Please design the body of a servo motor; we need 3,000 a year. It carries the stator, joins both end pieces and sheds most of 230 W to still air.

Distances are from its front end; length 302 mm.
- Stator: 124.2 mm (+0.07/-0.04) across, from 51 to 201, inserted from the rear and held by shrinkage against 69 N m. Its front resin is 123 mm across.
- End pieces: 124.98 mm registers, 7 mm long in front and 10 behind, each with an O-ring. Eight M6 at each end on a 142 mm circle, 15° either side of the diagonals.
- Four mounting screws ahead of the front end, on the diagonals of a 165 mm circle, with 16 mm heads reached from behind.
- On top: connector foot from 235 to 287, M4 at 245 and 277, 13 mm either side of centre; lead opening 17 wide from 254 to 278; M4 earth screw at 247.5.

Neighbouring motors leave a 150 mm square.

The outline is constant along the length, so I extrude it in 6063-T6 and bore it from both ends. A casting this long would need a costly die and core.

The section is a 139 mm square with relieved corners. Its flats stay 12.8 mm from each mounting screw's axis, so a 16 mm head and its key pass. The thinnest wall round the stator is 6.5 mm, on the diagonals. Twenty-four grooves, 3 mm deep, add about 120 mm to the perimeter for cooling. They lie off the middle of each face, where the wall is thicker.

The stator seat is 124 mm, so the fit is 0.2 mm tight. At 150 °C the bore opens by about 0.37 mm and the stack drops in, down to a 0.5 mm shoulder where the bore narrows to 123. A 100 K rise in service costs 0.14 mm of grip and leaves 0.06 at nominal size. The smallest stack, 124.16 mm, would keep none in a seat at the top of JS7 (±0.02), and 69 N m could then turn it. The seat's tolerance is therefore M7 (0/-0.04). That stack then keeps at least 0.02 mm, or about 0.9 MPa, which holds some 490 N m at a friction of 0.15. The largest stack, 124.27 mm, is at most 0.31 tight and still drops in at 150 °C.

Both registers are 125 H7 with lead-ins for the O-rings.

CAD program (build123d, mm):

```python
"""Housing. Its front end lies on z = 0 and y is up; names that end in _Z count from the motor's mounting face, FLANGE_T ahead of that end."""

import math
from build123d import *

FLANGE_T = 17
TIE_PCD = 142  # eight M6 into each end of the housing
TIE_SPREAD = 15  # each side of a diagonal
FLANGE_REGISTER_L = 7
HOUSING = 139
HOUSING_END_Z = 319
HOUSING_L = HOUSING_END_Z - FLANGE_T
ARM_W = 91
RELIEF_R = 10
GROOVES = 3
GROOVE_FIRST = 30.3
GROOVE_PITCH = 5.7
GROOVE_W = 3.4
GROOVE_DEPTH = 3
GROOVE_R = 0.6
REGISTER_D = 125
FRONT_BORE = 123  # ahead of the stator's shoulder
TIE_THREAD_L = 16
LEAD_SLOT_W = 17
LEAD_SLOT_Z = (271, 295)
LEAD_SLOT_R = 5.5
EARTH_Z = 264.5
SHEET_T = 0.5
SHEETS = 300
STACK_L = SHEETS * SHEET_T
STACK_Z = 68
STACK_END_Z = STACK_Z + STACK_L
STATOR_D = 124  # the seat, to M7 (0/-0.04): the smallest stack still grips when hot
SEAT_END_Z = STACK_END_Z + 2
BOX_W = 52
BOX_Z = 252  # its front face
FOOT_SCREWS = (26, 32)  # across and along
SCREWS = {3: (5.5, 2.5, 0.5, 2.5, 3.4), 4: (7, 3, 0.7, 3.3, 4.5), 5: (8.5, 4, 0.8, 4.2, 5.5), 6: (10, 5, 1, 5, 6.6), 8: (13, 6, 1.25, 6.8, 9), 10: (16, 8, 1.5, 8.5, 11)}
DRILL_POINT = 118


def tan(degrees):
    return math.tan(math.radians(degrees))


def polar(radius, degrees):
    return radius * math.cos(math.radians(degrees)), radius * math.sin(math.radians(degrees))


TIE_HOLES = [polar(TIE_PCD / 2, 45 + 90 * k + side * TIE_SPREAD) for k in range(4) for side in (-1, 1)]
FOOT_HOLES = [(i * FOOT_SCREWS[0] / 2, BOX_W / 2 + j * FOOT_SCREWS[1] / 2) for j in (-1, 1) for i in (-1, 1)]  # x, and z from the box's front


def section(points):
    """A half section, as (radius, z), to revolve about z."""
    with BuildSketch(Plane.XZ) as half:
        with BuildLine():
            Polyline(*points, close=True)
        make_face()
    return half.sketch


def drill_depth(size, thread):
    """The tap drill's full diameter runs three pitches past the thread."""
    return thread + 3 * SCREWS[size][2]


def tapped_hole(size, thread):
    """A blind tapped hole, from z = 0 into +z."""
    core, depth = SCREWS[size][3] / 2, drill_depth(size, thread)
    with BuildPart() as hole:
        revolve(section([(0, 0), (size / 2, 0), (size / 2, thread), (core, thread), (core, depth), (0, depth + core / tan(DRILL_POINT / 2))]), Axis.Z)
    return hole.part


def facing_front(points, z):
    return [Location((x, y, z), (180, 0, 0)) for x, y in points]


def body_outline(grow=0):
    """The square with relieved corners that the housing and its rear end piece share."""
    with BuildSketch() as outline:
        Rectangle(HOUSING + 2 * grow, ARM_W + 2 * grow)
        Rectangle(ARM_W + 2 * grow, HOUSING + 2 * grow)
        corners = outline.vertices().sort_by_distance((0, 0, 0))
        fillet(corners[:4], RELIEF_R - grow)
    return outline.sketch


def housing_profile():
    """The extrusion's outside."""
    with BuildSketch() as profile:
        add(body_outline())
        with PolarLocations(HOUSING / 2, 4):
            with Locations(*[(0, side * (GROOVE_FIRST + k * GROOVE_PITCH)) for side in (-1, 1) for k in range(GROOVES)]):
                Rectangle(2 * GROOVE_DEPTH, GROOVE_W, mode=Mode.SUBTRACT)
        fillet([v for v in profile.vertices() if max(abs(v.X), abs(v.Y)) >= HOUSING / 2 - GROOVE_DEPTH - 0.01], GROOVE_R)
    return profile.sketch


register, seat, front = REGISTER_D / 2, STATOR_D / 2, FRONT_BORE / 2
shoulder, seat_end, register_end = STACK_Z - FLANGE_T, SEAT_END_Z - FLANGE_T, FLANGE_REGISTER_L + 1
top = Plane(origin=(0, HOUSING / 2, -FLANGE_T), x_dir=(1, 0, 0), z_dir=(0, -1, 0))
with BuildPart() as housing:
    extrude(housing_profile(), amount=HOUSING_L)
    # Registers with lead-ins for the O-rings, and the stator's seat against a shoulder
    revolve(section([(0, 0), (register + 0.6, 0), (register, 1.5), (register, register_end), (front, register_end), (front, shoulder - (seat - front)),
                     (seat, shoulder), (seat, seat_end), (register, seat_end + 1.5), (register, HOUSING_L - 1.5), (register + 0.6, HOUSING_L),
                     (0, HOUSING_L)]), Axis.Z, mode=Mode.SUBTRACT)
    hole = tapped_hole(6, TIE_THREAD_L)
    with Locations(*TIE_HOLES, *facing_front(TIE_HOLES, HOUSING_L)):
        add(hole, mode=Mode.SUBTRACT)
    # Under the connector box: the leads' slot, four M4 for the foot and one for the earth
    with BuildSketch(top):
        with Locations((0, sum(LEAD_SLOT_Z) / 2)):
            RectangleRounded(LEAD_SLOT_W, LEAD_SLOT_Z[1] - LEAD_SLOT_Z[0], LEAD_SLOT_R)
        with Locations((0, EARTH_Z), *[(x, BOX_Z + z) for x, z in FOOT_HOLES]):
            Circle(2)
    extrude(amount=15, mode=Mode.SUBTRACT)

result = housing.part
```
